Design the floor of the box under a robot arm's pedestal. It carries the box and arm, and is clamped to a moving carriage that it must lift off without tools. Positions are x, y from the middle.

- Below: a flat carriage plate, 400 × 400 with 14 mm corners. It has M8 threads for star knobs at (±167, ±167), and 8 mm dowels at (0, -165) and (20, 165) that stand 6 mm proud.
- Above: box walls with M5 threads in their feet at (±115, -160 / 0 / 160) and (±80, 188). The wall at y -188 is a door and isn't fixed here.
- On top inside: an earth screw M4 at (70, 85), a relay on two M4 at (-70, -141) and (-70, -29), and a clip post M3 at (75, -115).
- A sudden stop of the arm twists it with 195 N m about the vertical.
- 40 a year, indoors.

A flat plate does it, so it is cut by laser from 12 mm 6061, to the carriage's own outline.

The thickness comes from the inside fittings. An M4 thread 8 mm deep needs a drilled hole about 11 mm deep with its point. In 12 mm it stays blind, and the underside remains whole where it sits on the carriage. A 10 mm plate would be drilled through.

The eight wall screws come from below and are countersunk, so nothing stands out under the plate. The knobs pass through 9 mm holes.

The twist goes into the dowels: 195 N m over 331 mm is 590 N each, or 12 MPa on 8 × 6 mm. Their holes are 8.1 mm, loose enough for the box to drop on by hand. As one dowel is 20 mm off the middle line, the box fits only one way round.

The part in FreeCAD (millimetres):

```python
"""Riser floor."""

import FreeCAD as App
import Part
from FreeCAD import Vector

CARRIAGE = 400
CARRIAGE_R = 14
FLOOR_T = 12
KNOB_AT = 167
RISER_DOWEL_AT, RISER_DOWEL_HOLE, EARTH_AT = ((0, -165), (20, 165)), 8.1, (70, 85)
RISER_W = 240
RISER_L = 386
RISER_T = 10
RELAY, RELAY_LUG, RELAY_AT, RISER_CLIP_AT = (45, 100, 75), (12, 3), (-70, -85), (75, -115)
PITCH = {2: 0.4, 2.5: 0.45, 3: 0.5, 4: 0.7, 5: 0.8, 6: 1, 8: 1.25, 12: 1, 16: 1.5, 20: 1.5, 24: 1.5}  # from M12 on, connector threads
CLEAR = {2: 2.4, 3: 3.4, 4: 4.5, 5: 5.5, 6: 6.6, 8: 9}
SUNK_HEAD, SUNK_BELOW, POINT = 2.24, 0.3, 0.3  # ISO 10642 head a diameter; head under the face; drill point a diameter
Z = Vector(0, 0, 1)
BOTH = (-1, 1)


def plain(d, depth, way, spots):
    return [Part.makeCylinder(d / 2, depth, Vector(*spot), way) for spot in spots]


def tapped(m, depth, way, spots):
    pilot, deep = round(m - PITCH[m], 2), depth + 3 * PITCH[m]
    shapes = []
    for spot in spots:
        p = Vector(*spot)
        shapes += [
            Part.makeCylinder(m / 2, depth, p, way),
            Part.makeCylinder(pilot / 2, deep - depth, p + way * depth, way),
            Part.makeCone(pilot / 2, 0, POINT * pilot, p + way * deep, way),
        ]
    return shapes


def sunk(m, depth, way, spots):
    r, head = CLEAR[m] / 2, round(SUNK_HEAD * m + 2 * SUNK_BELOW, 2)
    sink = head / 2 - r
    shapes = []
    for spot in spots:
        p = Vector(*spot)
        shapes += [
            Part.makeCone(head / 2, r, sink, p, way),
            Part.makeCylinder(r, depth - sink, p + way * sink, way),
        ]
    return shapes


KNOBS = [(s * KNOB_AT, t * KNOB_AT) for s in BOTH for t in BOTH]
RISER_DOWELS = [(x, y, -FLOOR_T) for x, y in RISER_DOWEL_AT]  # take the arm's twist about the vertical, and put a pedestal that was lifted off back in its place, one way round only
SIDE_X, END_Y = (RISER_W - RISER_T) / 2, (RISER_L - RISER_T) / 2
SIDE_FOOT = (-160, 0, 160)
END_FOOT = (-80, 80)
FOOT_SPOTS = [(s * SIDE_X, y) for s in BOTH for y in SIDE_FOOT] + [(x, END_Y) for x in END_FOOT]
FLOOR_HOLES = (
    sunk(5, FLOOR_T, Z, [(x, y, -FLOOR_T) for x, y in FOOT_SPOTS])
    + plain(CLEAR[8], FLOOR_T, -Z, [(x, y, 0) for x, y in KNOBS])
    + plain(RISER_DOWEL_HOLE, FLOOR_T, Z, RISER_DOWELS)
)
EARTH_HOLE = tapped(4, 8, -Z, [(*EARTH_AT, 0)])
RELAY_SPOTS = [(RELAY_AT[0], RELAY_AT[1] + t * (RELAY[1] + RELAY_LUG[0]) / 2) for t in BOTH]
FLOOR_MOUNTS = tapped(4, 8, -Z, [(x, y, 0) for x, y in RELAY_SPOTS]) + tapped(3, 6, -Z, [(*RISER_CLIP_AT, 0)])  # for the safety relay and the harness's clip


def make_riser_floor():
    floor = Part.makeBox(CARRIAGE, CARRIAGE, FLOOR_T, Vector(-CARRIAGE / 2, -CARRIAGE / 2, -FLOOR_T))
    corners = [e for e in floor.Edges if abs(e.Length - FLOOR_T) < 1e-6]
    floor = floor.makeFillet(CARRIAGE_R, corners)
    return floor.cut(FLOOR_HOLES + EARTH_HOLE + FLOOR_MOUNTS).removeSplitter()


result = make_riser_floor()
Part.show(result)
```
